After each run, an operator drains a small steam steriliser by opening a valve near the floor. This pipe leads from the chamber's bottom to that valve.

- Datum: the vertical axis of the chamber's outlet, at the level of the valve's axis; x to the right, y to the rear.
- Outlet fitting: faces down; the pipe's end stops at (0, 0, 95).
- Valve inlet: faces forward; the pipe's end stops at (-191, 162, 0).
- Both are compression fittings for 10 mm tube, which swallow 12 mm and need straight, round ends.
- Water and steam to 134 °C and 2.1 bar gauge.
- It must empty itself down to the valve's level.
- Nothing lower than 25 mm below the valve's axis: the top of a steel bar lies 27 mm below it.
- Removable with spanners; 600 a year.

The route drops 95 mm, runs 191 to the left and then 162 to the rear, so two square bends are enough. The centreline never falls below the valve's axis, and no pocket holds water back.

Copper tube, 10 × 1 mm, suits the compression fittings and bends cold. Pressure hardly loads it: 0.21 × 4 / 1 = 0.8 MPa round the wall. The bends have a 25 mm centre-line radius, two and a half diameters, so the tube keeps its bore without a special mandrel.

That leaves 70 mm of straight tube at the upper end and 137 at the valve, ample for nut and olive. The long leg grows by about 0.4 mm when hot, and the bends take that up. One piece uses 427 mm of tube.

The part in FreeCAD (millimetres):

```python
"""Drain pipe."""

import math

import FreeCAD as App
import Part
from FreeCAD import Vector

AXIS_Y = -55
BORE_R = 150
SHELL_Z = 325
STRAIGHT = 10
CROWN = 300
KNUCKLE = 30
BOSS_R = 50
CROWN_Z = math.sqrt((CROWN - KNUCKLE) ** 2 - (BORE_R - KNUCKLE) ** 2) - STRAIGHT  # centre of the crown, over the shell's lower edge
BOSS_Z, BOSS_T = SHELL_Z + CROWN_Z - math.sqrt(CROWN**2 - BOSS_R**2), 14
DRAIN_PORT = (0, -26)
PIPE_D = 10
PIPE_WALL = 1
PIPE_BEND = 25
PIPE_IN = 20
DRAIN_X = -191
DRAIN_Y = 101
DRAIN_Z = 140
UNION_Z = BOSS_Z - BOSS_T
DRAIN_PIPE = [(0, 0, UNION_Z - 12 - DRAIN_Z), (0, 0, 0), (DRAIN_X, 0, 0), (DRAIN_X, DRAIN_Y - PIPE_IN - AXIS_Y - DRAIN_PORT[1], 0)]


def pipe_run(points):
    points = [Vector(*p) for p in points]
    edges = []
    start = points[0]
    for before, corner, after in zip(points, points[1:], points[2:]):
        # square corners: the bend starts and ends PIPE_BEND from the corner
        a = (before - corner).normalize()
        b = (after - corner).normalize()
        bend_start = corner + a * PIPE_BEND
        bend_mid = corner + (a + b) * (PIPE_BEND * (1 - math.sqrt(0.5)))
        bend_end = corner + b * PIPE_BEND
        edges.append(Part.LineSegment(start, bend_start).toShape())
        edges.append(Part.Arc(bend_start, bend_mid, bend_end).toShape())
        start = bend_end
    edges.append(Part.LineSegment(start, points[-1]).toShape())
    return Part.Wire(edges)


path = pipe_run(DRAIN_PIPE)
d = PIPE_D
wall = PIPE_WALL


def sweep_circle(radius):
    profile = Part.Wire([Part.makeCircle(radius, Vector(*DRAIN_PIPE[0]), Vector(0, 0, -1))])
    return path.makePipeShell([profile], True, False)


result = sweep_circle(d / 2).cut(sweep_circle(d / 2 - wall))
Part.show(result)
```
